- Ends the downward travel of a sprung suction pad before its spring closes solid.
- It stands loose round a 12 mm stem and inside a coil spring of 15 mm bore.
- Below it is a plastic bush with a 12.4 mm bore and a 21 mm flange; above it, an M12 nut on the stem.
- Nut and flange are 61 mm apart at rest, and must stop after 15 mm of travel. The spring is solid at 39.2 mm.
- Load when it lands: take the stem's whole share after a vacuum failure, 490 N.
- Rain gets in, and no one can reach it for cleaning.
- Yearly need: 1,920.

The length follows from the travel: 61 − 15 = 46 mm, which stops the nut 6.8 mm before the spring goes solid.

What remains is to fit a wall between the stem and the coils. A 14 mm tube with a 0.8 mm wall has a 12.4 mm bore, so it runs 0.2 mm clear of the stem and 0.5 mm clear of the spring all round. Its end has 33 mm², so 490 N makes 15 MPa. Steel hardly notices that, and the plastic flange below can bear it.

I choose stainless 304 because it sits wet and out of reach, and a coating would rub off against the coils. It is sawn from stock tube and tumbled, since a burr would cut into the flange or catch the spring.

The part in CadQuery (millimetres):

```python
"""Stop tube. Stands inside an upper spring, and ends the pad's travel downward."""

import cadquery as cq

STEM_FOOT_D = 14
SPRING_GAP = 62.5
FLOAT = 15  # each way
GUIDE_FLANGE_T = 1.5
STOP_TUBE_WALL = 0.8
SPRING_L = SPRING_GAP - GUIDE_FLANGE_T
STOP_L = SPRING_L - FLOAT

result = (
    cq.Workplane("XY")
    .circle(STEM_FOOT_D / 2)
    .circle(STEM_FOOT_D / 2 - STOP_TUBE_WALL)
    .extrude(STOP_L)
)
```
